We need the pressure tube of a rodless air cylinder, 3,000 a year. A magnetic piston runs inside and drags a magnetic slider along the outside, through the wall, at up to 400 mm/s.

Inside run steel yokes of 9.6 mm and wear rings of 9.94; the piston seal is 10.2 free. Outside run wear rings of 12.08 bore, yokes of 12.5 bore and rubber scraper lips, 11.6 free.

A cap screws into each end, and the caps' seating faces are 241 mm apart. From each face inward, the cap has an M11 x 0.5 thread from 1.1 to 3.6 mm, then a 9.94 nose to 6.8. The nose carries an O-ring, 10.4 across, centred at 5.55. Caps are tightened to 2 N m, and their ports must end up facing one way. Each cap's thread is timed to its port, and is set in sealant. Proof pressure is 10.5 bar, at -10 to 60 °C.

The wall lies in the magnets' path, so it has to be non-magnetic, thin, and hard enough to run on. Precision-drawn stainless 304, 12 x 1, gives both running surfaces as bought. I saw it, face it to 241 mm and work only the ends.

Each end is bored for M11 x 0.5, threaded 3.9 deep, which leaves 0.5 mm of wall. Even if proof pressure leaked past the O-ring, that would see only 1.05 x 5.5 / 0.5 = 12 MPa. The crests stand at 10.5, so the 10.4 O-ring passes without touching them. From 4.3 to 4.9 mm a cone leads down to the 10 bore and eases in the O-ring and the piston seal.

The outer edge is tapered by only 0.1 mm a side. That leads the slider's wear rings on, yet leaves 14 mm² of end face for the cap to seat on. The scraper lips are smaller than the 11.8 edge that remains, so the slider goes on over a fitting cone, plugged into the tube's end. Both threads start from one line along the tube, so each timed cap seats with its port within 10 degrees of that line. A fixture then brings both ports into one plane before the sealant sets.

CAD program (build123d, mm):

```python
"""Tube, along z, with its middle at the origin: the caps seat at z = 120.5 and -120.5."""

from build123d import *

STROKE = 200
END_GAP = 1.5  # slider to cap at each end of the rated stroke
LEAD = 0.3  # lead-in chamfer
SLIDER_L = 38
BORE, TUBE_D = 10, 12
TUBE_L = STROKE + SLIDER_L + 2 * END_GAP
CAP_THREAD, CAP_PITCH = 11, 0.5  # M11 x 0.5 between tube and cap
CORE_D = CAP_THREAD - CAP_PITCH  # the thread's crests: the gasket, 10.4 over its groove, passes inside them
TUBE_THREAD_DEPTH, TUBE_BORED = 3.9, 4.3
RAMP = 0.6  # length of the cone from the crests to the bore, which leads in the piston seal and the gasket
END_TAPER = 0.1  # a side, outside only: the cap seats on the whole face from the thread to this, at 75 MPa


def half_section(*corners):
    """The face that is revolved, from (diameter, z) corners."""
    with BuildSketch() as section:
        with BuildLine():
            Polyline(*[(d / 2, z) for d, z in corners], close=True)
        make_face()
    return Plane.XZ * section.sketch


end = TUBE_L / 2
socket = half_section(
    (0, end), (CAP_THREAD, end), (CAP_THREAD, end - TUBE_THREAD_DEPTH), (CORE_D, end - TUBE_THREAD_DEPTH),
    (CORE_D, end - TUBE_BORED), (BORE, end - TUBE_BORED - RAMP), (0, end - TUBE_BORED - RAMP))
taper = half_section((TUBE_D - 2 * END_TAPER, end), (TUBE_D + 2 * END_TAPER, end), (TUBE_D + 2 * END_TAPER, end - 2 * LEAD))
with BuildPart() as tube:
    Cylinder(TUBE_D / 2, TUBE_L)
    Hole(BORE / 2)
    for section in (socket, taper):
        cut = revolve(section, Axis.Z, mode=Mode.SUBTRACT)
        mirror(cut, Plane.XY, mode=Mode.SUBTRACT)

result = tube.part
```
